A brake star spins with the motor inside each joint of a robot arm, and a bundle of supply wires passes close by its tips. Something must keep them apart and hold the bundle. The parts sit on a flat aluminium plate, z = 0, under a circuit board at z = 20, whose edge stops at x = -4.1 in the large joints and at x = -2.1 in the small ones. The star's tips sweep to x = -1.3, between z = 6 and 7.5. The wires, 2.6 or 3.8 mm thick as a bundle, rise on the far side and are tied at z = 17.5. From there they go over the board's edge to a plug on its top, 21.6 mm above the plate, with 18 mm of free wire in a large joint and 32 mm in a small one, where the plug lies 9 mm in from that edge. The plate has two M2 threads at x = -7.5, y = ±6, for screws with heads 2 mm high. Each arm has six joints, so the yearly number is 18,000. It gets warm in there, up to 65 °C.

At 18,000 a year a small L-shaped moulding is the cheap answer, and it has no metal edge to cut the wires. PA6 with 30 % glass stays stiff when warm at 1.5 mm of wall.

The fence is 22 mm wide and 19.5 mm high, so it ends 0.5 mm lower than the board. The board's edge stops short of it, though, and leaves a gap that the wires cross on their way to the plug. There the tie, pulled tight, and the short free ends keep them off the star: a loop would have to go 2 mm up from the tie, 12 mm down to the star and 14 mm up again. That makes 28 mm, against 18 mm of free wire in a large joint; in a small one the 9 mm to the plug make it 37 mm, against 32 mm. Its foot reaches inward under the star, because the wires need the room outside. Foot and screw heads together are 3.5 mm high, which leaves 2.5 mm below the star.

Two slots, 3.5 mm deep in the top edge, leave a finger 2.4 mm wide between them. The wires' tie goes round that finger and can't slide sideways or down. Both walls taper slightly upward and the slots are open at the top, so the mould opens straight.

The part in CadQuery (millimetres):

```python
"""Wire guard. A fence between the brake star and the bus wires, which are tied to its middle finger."""

import math
import cadquery as cq

CLEAR = {2: 2.4, 2.5: 2.9, 3: 3.4, 4: 4.5, 5: 5.5, 6: 6.6}
GUARD_W = 22
GUARD_H = 19.5
GUARD_T = 1.5
GUARD_FOOT = 11
GUARD_TIE_Z = 17.5
GUARD_SCREWS = [(-7.5, -6), (-7.5, 6)]
TIE_POST_W = 2.4


def top_face(z):
    return cq.Workplane("XY", origin=(0, 0, z))


foot = (
    cq.Workplane("XY")
    .center(GUARD_T + 0.3 - (GUARD_FOOT + GUARD_T) / 2, 0)
    .rect(GUARD_FOOT + GUARD_T, GUARD_W + 1)
    .extrude(GUARD_T, taper=1)
)
fence = (
    cq.Workplane("XY")
    .center(GUARD_T / 2, 0)
    .rect(GUARD_T, GUARD_W)
    .extrude(GUARD_H, taper=0.6)
)

# a notch on each side of the tie post, narrower at the bottom
notch_y = (TIE_POST_W + 2) / 2
notch_h = GUARD_H - GUARD_TIE_Z + 1.5
notch_bottom = 2 - 2 * notch_h / math.tan(math.radians(88))
notches = (
    cq.Workplane("YZ")
    .polyline([
        (notch_y - 1, GUARD_H),
        (notch_y + 1, GUARD_H),
        (notch_y + notch_bottom / 2, GUARD_H - notch_h),
        (notch_y - notch_bottom / 2, GUARD_H - notch_h),
    ])
    .close()
    .extrude(GUARD_T)
    .mirror("XZ", union=True)
)

guard = (
    foot.union(fence)
    .cut(notches)
    .copyWorkplane(top_face(GUARD_T))
    .pushPoints(GUARD_SCREWS)
    .hole(CLEAR[2], GUARD_T)
)

result = guard
```
